- Closes the rear of a servo motor in a warehouse robot, over its brake and encoder, and lets the motor's one cable out sideways.
- Datum: the flat rear face of the motor's end shield, about 77 mm across, with the motor's axis as centre.
- Four M4 screws pass through the shield into the motor housing, on a radius of 44 mm, 90° apart.
- Behind the face stand the brake, 62 mm across and 28 long, then the encoder, 40 across, to 36 mm. Screw heads on the encoder reach 39 mm.
- The stator's leads, 3.5 mm thick, come through a slot in the brake's side and turn outward to the gland.
- Cable gland: M16 × 1.5, 19 mm across flats. It points outward, 29 mm behind the face and 22.5° from the nearest screw.
- Dusty indoor air; no load but a tug on the cable.
- 12,000 a year.

At 12,000 a year a pressure die casting in A380 pays for its die and leaves only the gland's thread to cut.

The cap is a cup 44 mm deep with a 2.5 mm wall and 1.5° of draft. Its floor's inside lies 41.5 mm behind the shield, 2.5 mm clear of the encoder's screw heads. At the mouth the inside radius is 36 mm, which leaves 5 mm round the brake.

The gland needs a flat seat, and the round wall has none. A box-shaped boss therefore grows out of the side, with a face about 22 mm wide at the gland. The wall there is 5 mm thick and gives the M16 × 1.5 thread just over three turns. The thread stands square to the drafted face, so the gland seats flat.

Four ears, 5 mm thick, take the M4 screws. Their holes are cast with taper and need no drilling. The outer rim of the floor is rounded to 4 mm.

The part in CadQuery (millimetres):

```python
"""Motor cap.

z is the motor's axis, with the shaft pointing up and 0 at the motor's front mounting face.
The shield's rear face, on which the cap seats, lies at z = -62, and the cap reaches down from there to -106.
"""

import math
import cadquery as cq

CLEAR = {3: 3.4, 4: 4.5, 5: 5.5, 6: 6.6, 8: 9, 10: 10.5}
GAP = 0.5
EAR_CIRCLE_R, EAR_ANGLES, EAR_R = 44, (45, 135, 225, 315), 4.5
BARREL_R = 38.5
SHIELD = (-62, -56)
GLAND_ANGLE = -22.5
GLAND_R = 41
GLAND_Z = -91
CAP_END, CAP_WALL, CAP_EAR = -106, 2.5, 5
CAP_DRAFT = 1.5

mouth = SHIELD[0]
boss_r = GLAND_R + (mouth - GLAND_Z) * math.tan(math.radians(CAP_DRAFT))


def narrowing(length, draft):
    """How far a drafted side moves in over a length."""
    return length * math.tan(math.radians(draft))


def rounded(width, height, radius):
    return cq.Sketch().rect(width, height).vertices().fillet(radius)


def body(wall, boss_wall):
    """The drafted cup with the gland's boss on its side."""
    r, end = BARREL_R - wall, CAP_END + wall
    cup = (
        cq.Workplane("XZ")
        .polyline([(0, mouth), (r, mouth), (r - narrowing(mouth - end, CAP_DRAFT), end), (0, end)])
        .close()
        .revolve(360, (0, 0, 0), (0, 1, 0))
        .faces("<Z")
        .edges()
        .fillet(4 - wall)
    )

    width, height, length = 16, 24 - 2 * wall, mouth - (end + 1)
    inset = narrowing(length, CAP_DRAFT)
    boss = (
        cq.Workplane("XY", origin=(boss_r - boss_wall - 8, 0, mouth))
        .placeSketch(
            rounded(width, height, 2),
            rounded(width - 2 * inset, height - 2 * inset, 2 - inset).moved(cq.Location((0, 0, -length))),
        )
        .loft()
        .rotate((0, 0, 0), (0, 0, 1), GLAND_ANGLE)
    )
    return cup.union(boss)


# An ear on +x, with its drafted screw hole
ear_length = 0.2 * EAR_CIRCLE_R + 2 * EAR_R
ear_inset = narrowing(CAP_EAR, 3)
hole_length = CAP_EAR + 2 * GAP
ear_hole = cq.Solid.makeCone(
    CLEAR[4] / 2,
    CLEAR[4] / 2 + narrowing(hole_length, 2),
    hole_length,
    cq.Vector(EAR_CIRCLE_R, 0, mouth + GAP),
    cq.Vector(0, 0, -1),
)
ear = (
    cq.Workplane("XY", origin=(0.9 * EAR_CIRCLE_R, 0, mouth))
    .slot2D(ear_length, 2 * EAR_R)
    .workplane(offset=-CAP_EAR)
    .slot2D(ear_length - 2 * ear_inset, 2 * (EAR_R - ear_inset))
    .loft()
    .cut(cq.Workplane(obj=ear_hole))
)

outside = body(0, 0)
for angle in EAR_ANGLES:
    outside = outside.union(ear.rotate((0, 0, 0), (0, 0, 1), angle))

# The gland's M16 thread, square to the boss's drafted face
turn, tilt = math.radians(GLAND_ANGLE), math.radians(CAP_DRAFT)
GLAND = cq.Plane(
    origin=(GLAND_R * math.cos(turn), GLAND_R * math.sin(turn), GLAND_Z),
    xDir=(-math.sin(turn), math.cos(turn), 0),
    normal=(math.cos(turn) * math.cos(tilt), math.sin(turn) * math.cos(tilt), -math.sin(tilt)),
)
gland_hole = cq.Workplane(GLAND).workplane(offset=GAP).circle(16 / 2).extrude(-(6.5 + GAP))

cap = outside.cut(body(CAP_WALL, 5)).cut(gland_hole)

result = cap
```
